- Beds a 35 kg battery on a steel tray in a small tracked vehicle, and keeps it from rattling.
- The battery's flat steel underside is 400 × 300 mm. Two clamping straps, 40 mm wide at their ends, cross its top along the 300 mm side, 282 mm apart.
- Rigid pillars hold the straps at a fixed height, which leaves 3.5 mm between battery and tray under each strap.
- Load: the battery's weight, and about five times that over kerbs.
- Inside a sealed hull that may hold some condensation.
- One pad under each strap, 400 a year.

With the gap fixed at 3.5 mm, the pad's free thickness decides how firmly the battery is held. Closed-cell EPDM foam 5 mm thick is squeezed by 30%. That takes up the tolerances of battery, pillars and tray, and still leaves some spring.

Each pad is 80 mm wide, twice the width of the strap's ends, so the strap's force passes straight down through the battery into it. It runs the full 300 mm of the battery's depth. Two pads give 48,000 mm². The battery's weight alone comes to 343 N / 48,000 mm² = 7 kPa, and to 36 kPa in a fivefold shock. The squeezed foam must press harder than that, or the battery leaves the straps over a kerb and knocks back against them. Soft grades, which take 14 to 35 kPa for a squeeze of 25%, may fall short. So the foam must be a firm grade, of at least 63 kPa at 25%, which leaves a margin for what it loses with age.

A single sheet under the whole battery would use more foam and need more clamping force for the same squeeze. The closed cells don't soak up condensation. The shape is a rectangle with 5 mm corners, laser-cut from sheet without a tool.

The part in CadQuery (millimetres):

```python
"""Battery pad."""

import cadquery as cq

BATTERY = (400, 300, 145)
PAD_FOAM = 5
STRAP_WIDTH = 40

result = (
    cq.Workplane("XY")
    .rect(2 * STRAP_WIDTH, BATTERY[1])
    .extrude(PAD_FOAM)
    .edges("|Z")
    .fillet(5)
)
```
